Closes the outer end of a main bearing housing on a stationary rock crusher. The shaft passes through at 275 rpm. Datum: the housing's outer face, outboard positive, in mm.

- Housing: bore 360; six M16 threads on a 420 circle; a 0.5 card gasket lies on the face.
- Bearing: its outer ring ends at −40. It may drift outward by 0.5 and must then be stopped.
- Inside, a nut and sleeve turn with the shaft, up to 232 across, and reach −6.
- Outside, a seal ring turns with the shaft: hub 180 diameter, flange face at +22.5. Two tongues, 6 thick with inner diameters of 212 and 244, reach back to +14.5.
- Grease must be able to creep out, and dust must not get in. No rubbing seals.
- It carries no crushing force.
- It must come off with hand tools after months in grease.
- Two per crusher, 120 a year.

This cover has to stop the bearing's drift and form the still half of a labyrinth. No crushing force reaches it, so cast iron is enough. It is sand-cast, then turned where it fits or seals; the recess inside the spigot stays as cast.

The spigot is 359.9 mm in the 360 bore and 40 mm long. With the 0.5 gasket under the flange, it ends 0.5 mm short of the bearing's outer ring, which is the drift allowed. Its recess clears the 232 mm nut.

The flange is 20 mm thick. Two grooves, 8 wide and 8 deep, take the ring's tongues with 1 mm at each side and 2 mm at the end, and 12 mm of iron remains beneath them. The bore is 182 mm round the 180 hub. Grease can leave through these gaps, while dust has to turn several corners.

Two tapped M12 holes between the screws let ordinary screws push the cover off.

CAD program (OpenSCAD, mm):

```openscad
// Frame cover. z = 0 is the flange's underside, which lies on the gasket,
// 0.5 outboard of the housing's outer face; z points outboard.
// HOUSING_IN, HOUSING_OUT, HOUSING_X and MAIN_BRG_OUT are counted from the crusher's middle.

$fn = 96;

DRAFT = 1.2;
POCKET_DRAFT = 3;
STOCK = 5;
CAST_R = 6;
CLEAR = 17.5;  // for an M16 cover screw
FORCING_D = 12;  // screws in these holes push a cover off, or an eye bolt lifts it
HOUSING_IN = 325;
HOUSING_OUT = 525;
HOUSING_X = (HOUSING_IN + HOUSING_OUT) / 2;
MAIN_BRG_D = 360;
MAIN_BRG_W = 120;
MAIN_BRG_OUT = HOUSING_X + MAIN_BRG_W / 2;
GASKET_T = 0.5;
SHAFT_END_PLAY = 1;
COVER_T = 20;
SPIGOT_WALL = 20;
SPIGOT_PLAY = 0.1;
MAIN_COVER_D = 470;
MAIN_COVER_PCD = 420;
MAIN_COVER_SCREWS = 6;
OUTER_SEAL_D = 180;
SEAL_GAP = 1;
TONGUE_W = 6;
TONGUE_H = 8;
TONGUE_STEP = 16;

spigot = HOUSING_OUT + GASKET_T - MAIN_BRG_OUT - SHAFT_END_PLAY / 2;
eps = 0.1;

function slope(run, angle) = run * tan(angle);

// The inner radii of a labyrinth's two tongues.
function tongues(hub_d) = [for (k = [1, 2]) hub_d / 2 + k * TONGUE_STEP];

// Half sections are drawn as (radius, z).

// Parted in the middle of its flange; the recess inside the spigot stays as cast.
module cover_casting(d, bore, spigot, hub_d) {
    hole = hub_d / 2 - STOCK;
    rim = d / 2 + STOCK;
    top = COVER_T + STOCK;
    end = -spigot - STOCK;
    wall = bore / 2 - SPIGOT_WALL;
    neck = bore / 2 + STOCK;
    bulge = slope(COVER_T, DRAFT);
    lean = slope(-end, POCKET_DRAFT);

    // rounds the two inner corners
    offset(r = -CAST_R, $fn = 64)
        offset(delta = CAST_R)
            polygon([
                [hole, 0], [wall - lean, 0], [wall, end], [neck, end],
                [neck + lean, -STOCK], [rim, -STOCK], [rim + bulge, COVER_T / 2],
                [rim, top], [hole, top], [hole - 2 * bulge, COVER_T / 2]
            ]);
}

module cover_outside(d, bore, spigot) {
    r = (bore - SPIGOT_PLAY) / 2;
    polygon([
        [0, -spigot], [r - 1.5, -spigot], [r, 1.5 - spigot], [r, 0],
        [d / 2 - 1.5, 0], [d / 2, 1.5], [d / 2, COVER_T - 2],
        [d / 2 - 2, COVER_T], [0, COVER_T]
    ]);
}

module cover_grooves(hub_d) {
    for (r = tongues(hub_d))
        translate([r - SEAL_GAP, COVER_T - TONGUE_H])
            square([TONGUE_W + 2 * SEAL_GAP, TONGUE_H + STOCK]);
}

// A hole through the flange, on the screws' pitch circle.
module drill(angle, d) {
    rotate([0, 0, angle])
        translate([MAIN_COVER_PCD / 2, 0, -eps])
            cylinder(d = d, h = COVER_T + 2 * eps);
}

difference() {
    rotate_extrude($fn = 240)
        difference() {
            intersection() {
                cover_casting(MAIN_COVER_D, MAIN_BRG_D, spigot, OUTER_SEAL_D);
                cover_outside(MAIN_COVER_D, MAIN_BRG_D, spigot);
            }
            translate([0, -eps])
                square([OUTER_SEAL_D / 2 + SEAL_GAP, COVER_T + 2 * eps]);
            cover_grooves(OUTER_SEAL_D);
        }

    for (k = [0 : MAIN_COVER_SCREWS - 1])
        drill((k + 0.5) * 360 / MAIN_COVER_SCREWS, CLEAR);

    // Two forcing holes, opposite each other and midway between screws.
    for (angle = [0, 180])
        drill(angle + 360 / MAIN_COVER_SCREWS, FORCING_D);
}
```
